Plastic totes, 275 mm wide and up to 30 kg, roll into a conveyor bay, and this piece steers them along its left side. Sideways sizes are from the bay's middle, heights from the roller axes and depths from the deck's front edge. The roller tops are at 19 mm. The opposite guide's face is 146 mm to the right, and totes arrive up to 15 mm off the lane's middle. A fixed bar ends the lane at a depth of 396 mm. In the mouth, down to a depth of 11 mm, a load stop rises between the guides and reaches 159 mm to each side. The guide rests on four sheet metal strips whose top is at 35.4 mm, from 167.6 mm to the left outward. Each is 36 mm wide and centred on a screw, and between them the metal is 1.2 mm lower. M5 nuts sit under the strips 188 mm to the left, at depths of 76, 162, 247 and 333 mm, and a bracket clamps down from above at 41 mm. Side force reaches 150 N. 200 a year.

Polyethylene slides well against plastic totes and needs no coating. At this number I rout it from 20 mm plate.

The running face is 135 mm left of the middle. With the other guide at 146 that makes a 281 mm lane, so a tote has 6 mm of play. Toward the mouth the face opens to 161 mm over a depth of 98 mm, a slope of 15°. A tote that comes in 15 mm too far left has its edge at 147 mm, so the slope still catches it. The first 8 mm of the face run straight, and at a depth of 11 mm it is still at 160.2 mm, so the load stop rises past it with 1.2 mm to spare.

The underside is at 21 mm, 2 mm above the rollers. Outward from 167 mm a rebate goes up to 35.4 mm, where the guide lies on the sheet metal. The bracket covers the 5.6 mm tongue left there along most of its length, and clamps it on the four strips. Four 6.6 mm holes give the M5 screws some play.

The part in build123d (millimetres):

```python
"""Front guide. x = 0 is the bay's middle, with the left at -x; z = 0 is on the roller axes; the deck's front edge is at y = -266."""

from build123d import *

CLEAR = {3: 3.4, 4: 4.5, 5: 5.5, 6: 6.6, 8: 9, 10: 11}
SKIN_T = 1.2
HEAVY_T = 3
CHAIN_PITCH = 9.525
SPAN_LINKS = 9
ROLLER_PITCH = SPAN_LINKS * CHAIN_PITCH
ROLLER_Y = [-233 + k * ROLLER_PITCH for k in range(5)]
GAP_Y = [y + ROLLER_PITCH / 2 for y in ROLLER_Y[:-1]]
RAIL_IN = 205
RAIL_HIGH = 33
RAIL_Y = (-266, 227)
RAIL_OUT = RAIL_IN + HEAVY_T
DECK_HALF, DECK_SCREW_X = 200, 188
GUIDE_Z, GUIDE_T, LANE, MOUTH, FLARE_Y, END_BAR = 21, 20, (135, 146), 161, -160, (130, 158)
REBATE_X = 167
UP = (0, 0, 1)
CUT = Mode.SUBTRACT


def outline(*corners):
    """A polygon; a corner (x, y, r) is rounded."""
    with BuildSketch() as sketch:
        Polygon(*[c[:2] for c in corners], align=None)
        for x, y, *r in corners:
            if r and r[0]:
                fillet(sketch.vertices().sort_by_distance((x, y, 0))[0], r[0])
    return sketch.sketch


def holes(d, points, plane=Plane.XY, depth=1000):
    """Holes through the piece in hand, or to a depth on both sides of the plane."""
    with Locations(*[plane.location * Pos(*p) for p in points]):
        Hole(d / 2, depth)


def block(x, y, z, mode=Mode.ADD):
    """A box between two x, two y and two z."""
    with Locations((sum(x) / 2, sum(y) / 2, sum(z) / 2)):
        Box(abs(x[1] - x[0]), abs(y[1] - y[0]), abs(z[1] - z[0]), mode=mode)


def level(z):
    return Plane.XY.offset(z)


GUIDE_SCREWS = [*GAP_Y, sum(END_BAR) / 2]
REBATE_Z = {-1: RAIL_HIGH + SKIN_T, 1: RAIL_HIGH}  # underside of the strips: left, right
lane = LANE[0]
s = -1

with BuildPart() as part:
    plan = [(MOUTH, RAIL_Y[0]), (DECK_HALF, RAIL_Y[0]), (DECK_HALF, END_BAR[0]), (lane, END_BAR[0]), (lane, FLARE_Y), (MOUTH, RAIL_Y[0] + 8)]
    extrude(level(GUIDE_Z) * outline(*[(s * x, y) for x, y in plan]), amount=GUIDE_T, dir=UP)
    block((s * REBATE_X, s * RAIL_OUT), RAIL_Y, (GUIDE_Z, REBATE_Z[s] + SKIN_T), CUT)  # it lies on the sheet metal strips
    holes(CLEAR[6], [(s * DECK_SCREW_X, y) for y in GUIDE_SCREWS[:-1]])

result = part.part
```
